- Job: guard the top edge and front corner of a floor vehicle's side, and seat a clamp that carries a load frame.
- Datum: x back from the vehicle's front face, z up from the floor, in mm.
- Body: flat steel wall. Its covers' outline runs level at z 305, slopes from x 54 down to x 0, z 211.5, then drops vertically.
- Threads in the wall: M4 at x 125, 265 and 565, z 291, and at x 18, z 194.
- Clamp: centred on x 380. Its head, 110 long, stands on the guard at z 310. Its leg lies 6 off the wall, 110 wide down to z 272 and 80 wide down to z 240.
- Clamp bolts: x 358 and 402, z 256, in steel sleeves 16 in diameter and 6 long.
- Keep free: a scanner's window below z 174.
- Load: 800 N down from the clamp; knocks in the aisle.
- Needed: 80 a year, for left and right sides.

Knocks call for something tough that does not rust when scratched, so this is black acetal sheet, laser-cut. The sheet is 6 mm thick, the same as the sleeves: the clamp's bolts then press on steel, and the plastic does not creep under them. This holds only while the sheet is no thicker than the sleeves. Acetal sheet is sold some tenths of a millimetre over its nominal size, so it is planed to between 5.8 and 6.0 mm before it is cut.

A band 38 mm wide follows the level edge, the slope and the front, and stands 5 mm proud of the covers. The clamp's head thus rests on the strip and not on the thin cover; 800 N on 110 × 6 mm is 1.2 MPa. Below the band a tongue, 80 mm wide, reaches down to z 240 and backs the whole leg. Its two holes are 16.3 mm, to pass over the sleeves.

The front end stops at z 174, above the scanner's window. The other end runs on to x 590. All corners are rounded by 4 mm. The piece is flat with plain holes, so it can be turned over and one shape serves both sides.

CAD program (build123d, mm):

```python
"""Front strip, drawn flat. Here x runs back from the vehicle's middle, so its front face lies at x = -775; y is the height above the floor."""

import math
from build123d import *

SIDES = (-1, 1)
CLEAR = {3: 3.4, 4: 4.5, 5: 5.5, 6: 6.6, 8: 9, 10: 11}  # ISO 273, medium
HALF_LENGTH = 775
DECK = 305
NOSE, SLOPE = 54, 60  # run and angle of the sloping ends
SHOULDER = DECK - NOSE * math.tan(math.radians(SLOPE))
SCAN_HIGH = 174
STRIP_T, STRIP_W, STRIP_PROUD, FRONT_STRIP_END = 6, 38, 5, -185
STRIP_TOP = DECK + STRIP_PROUD
STRIP_ROW, STRIP_COLUMN = STRIP_TOP - STRIP_W / 2, 757
FRONT_STRIP_SCREWS = [(-210, STRIP_ROW), (-510, STRIP_ROW), (-650, STRIP_ROW), (-STRIP_COLUMN, 194)]
STRIP_SLEEVE = (8.4, 16, STRIP_T)  # steel spacers carry the clamps' bolts through the strips
CLAMP_XS = (-395, 430)
CLAMP_LEG_L = 80
CLAMP_LOW = 240
CLAMP_BOLT = (22, 256)


def round_holes(d, points):
    with Locations(*points):
        Circle(d / 2, mode=Mode.SUBTRACT)


def outline(points, radius=0):
    """A polygon, its corners rounded."""
    with BuildSketch() as sketch:
        Polygon(*(points if sum(a[0] * b[1] - a[1] * b[0] for a, b in zip(points, points[1:] + points[:1])) > 0 else points[::-1]), align=None)
        if radius:
            fillet(sketch.vertices(), radius)
    return sketch.sketch


def end_line(offset, side=1):
    """Knee and shoulder of a sloping end, offset outward from the covers."""
    return [(side * (HALF_LENGTH - NOSE + offset * math.tan(math.radians(SLOPE / 2))), DECK + offset),
            (side * (HALF_LENGTH + offset), SHOULDER + offset * math.tan(math.radians(45 - SLOPE / 2)))]


side = -1
start = FRONT_STRIP_END
low = SCAN_HIGH
clamp_x = CLAMP_XS[0]
screws = FRONT_STRIP_SCREWS

outer, inner = end_line(STRIP_PROUD, side), end_line(STRIP_PROUD - STRIP_W, side)
with BuildPart() as strip:
    with BuildSketch() as shape:
        add(outline([(start, STRIP_TOP), *outer, (outer[1][0], low), (inner[1][0], low), *inner[::-1], (start, STRIP_TOP - STRIP_W)]))
        with Locations((clamp_x, CLAMP_LOW)):
            Rectangle(CLAMP_LEG_L, STRIP_TOP - CLAMP_LOW, align=(Align.CENTER, Align.MIN))
        fillet(shape.vertices(), 4)
        round_holes(CLEAR[5], screws)
        round_holes(STRIP_SLEEVE[1] + 0.3, [(clamp_x + s * CLAMP_BOLT[0], CLAMP_BOLT[1]) for s in SIDES])
    extrude(amount=STRIP_T)

result = strip.part
```
